This is the frame and track of a small belt-driven slide; 5,000 a year. Sizes in mm: y from the middle, z from the base.

- Length 424, width 60, between two end blocks. At each end, M4 screws arrive at (y, z) = (-18.5, 23.5) and (18.5, 5). Pressed 4 mm dowels sit at (18.5, 23.5) and (-18.5, 5), 4.5 deep.
- The carriage's guide runs inside: 29.88 wide, from z 2.9 to 25.1. Shims in steps of 0.05 set its width and its height to suit each body. Its 10.6 wide keel passes up through the top.
- Pads slide on top at z 27, from y 14.1 to 27.9 each side, carrying 108 N up to 25 off the middle.
- A 24 wide steel dust band lies at z 28.5, held by two 3 x 1.4 magnet strips at y ±9.
- End stops clamp anywhere along y ±24.5 by M3 nuts, 5.5 square and 3 high.
- Round 4 mm switches go in from the side, at z 14.5.
- Supports hold in a groove along each side, 3.6 wide and 3 deep, at z 5.8.
- Dry room, dust, grease.

Every feature but the end holes and switch entries runs the full length, so one extruded section in 6063-T6 does nearly all the work, and 5,000 a year carries the die. It is sawn, milled square and anodised.

The bore is 30 x 22.8 mm, which leaves the guide 0.06 mm a side and 0.1 mm under the roof. An extruded bore strays from its nominal size by more than that, so the guide's shims are chosen to set both gaps in each body. A 12 mm slot passes the keel. The middle of the top stands 1.5 mm above the pads' tracks, so the band lies clear of them, and channels 1.65 mm deep keep the magnets below it.

Four 3.3 mm ports run right through. At the ends two are tapped M4 for 14 mm and two are reamed to 3.97 mm for the dowels. A closed void in each side wall saves metal and leaves about 2 mm beside the bore. At the motor's end, a disc cutter opens the side grooves to 4.6 mm; the upper entry is 26 mm long at full depth, for the switches.

The model, in CadQuery:

```python
"""Body."""

import cadquery as cq

WIDTH = 60
SEAT_Z = 28.5  # the dust band's seat
BODY_L = 424
CORE = {2.5: 2.05, 3: 2.5, 4: 3.3, 5: 4.2}
LEAD_IN, REAM_STOCK, REAM_SHORT = 0.3, 0.2, 0.6
DISC_D = 20  # the disc cutter for the side grooves' entries
BODY_TOP = 27
BODY_EDGE = (1.8, 2)  # bevel of the top edges: across, down
SEAT_W = 26
SLOT_W = 12
BORE_W, BORE_FLOOR, BORE_H = 30, 2.4, 22.8  # the guide plates run on its sides and under its roof
STRIP_Y = 9
STRIP_W = 3
STRIP_SUNK = 1.65
SUPPORT_GROOVE = (5.8, 3.6, 3)  # height of its middle, width, depth
SWITCH_GROOVE = (14.5, 3.4, 4.4, 2.8)  # for round 4 mm switches: height, mouth, diameter, depth of its middle
ENTRY_W, ENTRIES = 4.6, [(SWITCH_GROOVE[0], 26), (SUPPORT_GROOVE[0], 12)]  # the grooves widen at the motor's end, where a switch goes in from the side: height, length
TEE_Y, TEE_MOUTH, TEE_LIP, TEE_DEEP = 24.5, 3.4, 1.4, 5.2
NUT_AF, NUT_H = 5.5, 3  # the adjusters' slot nuts
VOID_Y, VOID_W, VOID_H = 20.1, 6.2, 11.4
PORT_Y, PORT_LOW, PORT_HIGH = 18.5, 5, 23.5
SCREW_PORTS = [(-PORT_Y, PORT_HIGH), (PORT_Y, PORT_LOW)]
DOWEL_PORTS = [(PORT_Y, PORT_HIGH), (-PORT_Y, PORT_LOW)]
PORT_THREAD = 14
DOWEL_TIGHT = 3.97
DOWEL_IN = 4.5
SIDES = (1, -1)


def across(x, y=0, z=0, way=1):
    """A place whose z axis points along the body."""
    return cq.Location((x, y, z), (0, 1, 0), 90 * way)


def turned(profile):
    """A solid of revolution about z, from (radius, z) corners."""
    return cq.Workplane("XZ").polyline(profile).close().revolve(360, (0, 0, 0), (0, 1, 0))


def reamed(d, deep):
    """A blind reamed hole under z = 0, and the drilled hole that goes on beneath it."""
    drill = round(d - REAM_STOCK, 1) / 2
    return turned([(0, 0), (0, -deep - REAM_SHORT), (drill, -deep - REAM_SHORT), (drill, -deep), (d / 2, -deep), (d / 2, -LEAD_IN), (d / 2 + LEAD_IN, 0)])


def both_sides(y, z):
    """A point of the section and its mirror image."""
    return [(side * y, z) for side in SIDES]


def rounded_bars(y, z, width, height, radius):
    """A pair of bars with rounded edges, as long as the body."""
    return cq.Workplane("YZ").pushPoints(both_sides(y, z)).rect(width, height).extrude(BODY_L).edges("|X").fillet(radius)


def extrusion():
    """The extrusion along x, with the four ports at their core size."""
    half = [(WIDTH / 2, 0), (WIDTH / 2, BODY_TOP - BODY_EDGE[1]), (WIDTH / 2 - BODY_EDGE[0], BODY_TOP), (SEAT_W / 2 + 0.5, BODY_TOP), (SEAT_W / 2, SEAT_Z)]
    outline = half + [(-y, z) for y, z in reversed(half)]
    return (
        cq.Workplane("YZ")
        .polyline(outline).close().extrude(BODY_L)
        .edges("|X and <Z").fillet(0.6)
        .moveTo(0, BORE_FLOOR).rect(BORE_W, BORE_H, centered=(True, False)).cutBlind(BODY_L)
        .moveTo(0, BORE_FLOOR).rect(SLOT_W, SEAT_Z, centered=(True, False)).cutBlind(BODY_L)
        .pushPoints(both_sides(STRIP_Y, SEAT_Z)).rect(STRIP_W + 0.4, 2 * STRIP_SUNK).cutBlind(BODY_L)
        .cut(rounded_bars(WIDTH / 2, SUPPORT_GROOVE[0], 2 * SUPPORT_GROOVE[2], SUPPORT_GROOVE[1], 0.5))
        .pushPoints(both_sides(WIDTH / 2 - SWITCH_GROOVE[3], SWITCH_GROOVE[0])).circle(SWITCH_GROOVE[2] / 2).cutBlind(BODY_L)
        .pushPoints(both_sides(WIDTH / 2, SWITCH_GROOVE[0])).rect(2 * SWITCH_GROOVE[3], SWITCH_GROOVE[1]).cutBlind(BODY_L)
        # T-slot for the adjusters' nuts
        .cut(rounded_bars(TEE_Y, BODY_TOP, TEE_MOUTH, 2 * TEE_DEEP, 0.6))
        .pushPoints(both_sides(TEE_Y, BODY_TOP - TEE_LIP - (NUT_H + 0.4) / 2)).rect(NUT_AF + 0.4, NUT_H + 0.4).cutBlind(BODY_L)
        .cut(rounded_bars(VOID_Y, (PORT_LOW + PORT_HIGH) / 2, VOID_W, VOID_H, 1.5))
        .pushPoints(SCREW_PORTS + DOWEL_PORTS).circle(CORE[4] / 2).cutBlind(BODY_L)
    )


ENTRY_Y = WIDTH / 2 - SWITCH_GROOVE[3]

body = extrusion()
screw_hole = cq.Workplane("XY").circle(2).extrude(-PORT_THREAD)
dowel_hole = reamed(DOWEL_TIGHT, DOWEL_IN + 0.5)
for x, way in ((0, -1), (BODY_L, 1)):
    for y, z in SCREW_PORTS:
        body = body.cut(screw_hole.val().moved(across(x, y, z, way)))
    for y, z in DOWEL_PORTS:
        body = body.cut(dowel_hole.val().moved(across(x, y, z, way)))
for z, long in ENTRIES:
    entries = (
        cq.Workplane("XY", origin=(0, 0, z))
        .pushPoints([(BODY_L, side * (ENTRY_Y + DISC_D / 2)) for side in SIDES])
        .slot2D(2 * long + DISC_D, DISC_D)
        .extrude(ENTRY_W / 2, both=True)
    )
    body = body.cut(entries)

result = body
```
